This part is the hand of a robot arm, from the wrist's pitch axis to the actuator that rolls the gripper.

1. The wrist axis and the middle plane are zero. Fixed cheeks stand at ±40, and a fixed block 110 behind the axis. The hand swings ±100°.
2. A fixed reducer, 85 mm across with an O-ring, enters from the right. Its output face is 3 left of the middle, with a 34 mm boss 3 mm high, six M5 threads on a 46 mm circle, and two radial slots on it for 6 mm dowels. Its hollow input shaft, 26 mm across, ends open 1 mm inside that face and turns at up to 530 rpm.
3. Its torque is 130 N m, 220 at the peak.
4. The roll actuator is 60 mm across and 66 long. Its 72 mm square flange seats 165 ahead of the axis and 35 below it, with M5 screws at ±30, ±30.
5. Three cables of up to 5 mm enter on the axis from the left, through a 5 mm lid cut to suit, and need a slack turn. The lid carries a hollow trunnion, 25 mm across, which turns in the left cheek's ball bearing.
6. It is splashed. Six a year.

Two bores at right angles and a cable room must share one stiff body. At six a year I mill it from a block of 6061-T6, from both sides and then from the front.

It is 78 mm wide, which leaves 1 mm to each cheek. The reducer's pocket is 86.2 mm across and ends at an 8 mm web. Two dowels take the torque: at the peak 220 / 0.046 = 4.8 kN each, or 4,800 / (6 × 8) = 100 MPa on the web.

If the boss's 34 mm bore ran right through the web, the cables' slack turn could rub on the fast input shaft. So that bore stops 3.5 mm deep: this takes the boss, and leaves 4.5 mm of web between shaft and cables.

The nose is 82 mm high, with a 60.2 mm bore 96 mm deep. That leaves 30 mm behind the actuator for its cables, and about 9 mm of wall at the thinnest side, but only 3.9 mm behind the actuator, where the lid's recess passes the bore.

The cable room lies left of the web and runs from 66 mm behind the axis to 84 mm ahead, where it opens into the actuator's bore. The tail round it is rounded to sweep a radius of 108 mm, just short of the fixed block.

The lid has 0.2 mm of play all round in its recess, too much to centre a trunnion in a ball bearing. So two 4 mm dowels hold it, through the lid and 8 mm deep in the ledge: one 71 behind the axis and 25 below it, one 20 ahead and 65 below. Their holes are reamed through both pieces with the trunnion trued to the boss's bore, and I ask the lid's designer for the same two. The dowels are 12 mm long, and stay under the lid's face.

CAD program (CadQuery, mm):

```python
"""Wrist body. The wrist axis is z, toward the right; x points ahead and y up."""

import math
import cadquery as cq

CLEAR = {3: 3.4, 4: 4.5, 5: 5.5, 6: 6.6, 8: 9, 10: 11}  # clearance holes
PITCH = {3: 0.5, 4: 0.7, 5: 0.8, 6: 1, 8: 1.25, 10: 1.5}  # coarse threads
LEAD_IN = 0.5  # chamfer on bores, spigots and shaft ends
DOWEL = 6


def tap_depth(thread, reach):
    """Depth of a blind tapped hole for a screw that goes in by reach."""
    return math.ceil(reach + 3.5 * PITCH[thread])


def humped(corners, radius, neck, low, high):
    """A block from z = low to z = high with a disc about the origin rising out of its top.

    The corners run anticlockwise from the top left; neck is the radius between disc and top.
    """
    top = corners[0][1]
    y = top + neck
    x = math.sqrt((radius + neck) ** 2 - y**2)
    share = radius / (radius + neck)
    profile = (
        cq.Workplane("XY", origin=(0, 0, low))
        .moveTo(*corners[3])
        .lineTo(x, top)
        .tangentArcPoint((share * x, share * y), relative=False)
        .threePointArc((0, radius), (-share * x, share * y))
        .tangentArcPoint((-x, top), relative=False)
    )
    for corner in corners[:3]:
        profile = profile.lineTo(*corner)
    return profile.close().extrude(high - low)


HAND_DROP = 35
LID_T = 5
LID_LAP = 10
DRUM_GAP = 1.2
BOSS_SUNK = 3.5  # the recess for a reducer's boss; the web left behind it keeps the cables off the input shaft
LID_PINS, LID_PIN = [(-71, -25), (20, -65)], (4, 8)  # dowels that centre the lid, reamed with it: across, and deep in the ledge

# Wrist reducer
REDUCER_D = 85
REDUCER_LENGTH = 27 + 2 * 8
REDUCER_SCREW = 5
REDUCER_OUT = 46
REDUCER_BOSS = 34
REDUCER_WEB = 8

WRIST_HALF = 40
HAND_NOSE, HAND_FRONT, ACTUATOR_D, ACTUATOR_SEAT = 108, 165, 60, 96
LID_SCREWS = [(-71, -35), (-20, -65), (55, -65), (55, -4), (0, REDUCER_D / 2 - 3)]


def wrist_room(grow, low, high):
    left, right, bottom, top = -66 - grow, 84 + grow, -60 - grow, -9 + grow
    corners = [(left, top), (left, bottom), (right, bottom), (right, top)]
    return (
        humped(corners, REDUCER_D / 2 - 8 + grow, 16 - grow, low, high)
        .edges("|Z")
        .edges("<X or >X")
        .fillet(10 + grow)
    )


face, upper, lower = WRIST_HALF - 1, 41 - HAND_DROP, -41 - HAND_DROP
web = WRIST_HALF - REDUCER_LENGTH
ledge = LID_T - face
hand_axis = (HAND_FRONT, -HAND_DROP, 0)

body = humped(
    [(-113, upper), (-80, lower), (HAND_NOSE, lower), (HAND_NOSE, upper)],
    REDUCER_D / 2 + 5.5, 12, -face, face,
)
body = body.edges(cq.selectors.NearestToPointSelector((-113, upper, 0))).fillet(10)
body = body.edges(cq.selectors.NearestToPointSelector((-80, lower, 0))).fillet(14)

nose = (
    cq.Workplane("YZ", origin=hand_axis)
    .rect(2 * 41, 2 * face)
    .extrude(HAND_NOSE - HAND_FRONT)
    .edges("|X")
    .fillet(14)
)
body = body.union(nose)

# Reducer on the right
body = body.cut(cq.Workplane("XY", origin=(0, 0, face)).circle((REDUCER_D + DRUM_GAP) / 2).extrude(web - face))
body = body.edges(cq.selectors.NearestToPointSelector((0, 0, face))).chamfer(LEAD_IN)
body = body.cut(cq.Workplane("XY", origin=(0, 0, web)).circle(REDUCER_BOSS / 2).extrude(-BOSS_SUNK))
body = body.edges(cq.selectors.NearestToPointSelector((0, 0, web))).chamfer(LEAD_IN)

# Cable room and lid on the left
body = body.cut(wrist_room(0, -face, web - REDUCER_WEB))
body = body.cut(wrist_room(LID_LAP + 0.2, -face, ledge))

# Screws and dowels of the reducer's output
web_plane = cq.Workplane("XY", origin=(0, 0, web))
body = body.cut(web_plane.polarArray(REDUCER_OUT / 2, 0, 360, 6).circle(CLEAR[REDUCER_SCREW] / 2).extrude(-REDUCER_WEB))
body = body.cut(web_plane.polarArray(REDUCER_OUT / 2, 90, 360, 2).circle(DOWEL / 2).extrude(-REDUCER_WEB))

# Screws and dowels of the lid
ledge_plane = cq.Workplane("XY", origin=(0, 0, ledge))
body = body.cut(ledge_plane.pushPoints(LID_SCREWS).circle(4 / 2).extrude(tap_depth(4, 7)))
body = body.cut(ledge_plane.pushPoints(LID_PINS).circle(LID_PIN[0] / 2).extrude(LID_PIN[1]))

# Hand actuator
hand_plane = cq.Workplane("YZ", origin=hand_axis)
body = body.cut(hand_plane.circle((ACTUATOR_D + 0.2) / 2).extrude(-ACTUATOR_SEAT))
body = body.edges(cq.selectors.NearestToPointSelector(hand_axis)).chamfer(LEAD_IN)
body = body.cut(hand_plane.rarray(60, 60, 2, 2).circle(5 / 2).extrude(-tap_depth(5, 8)))

result = body
```
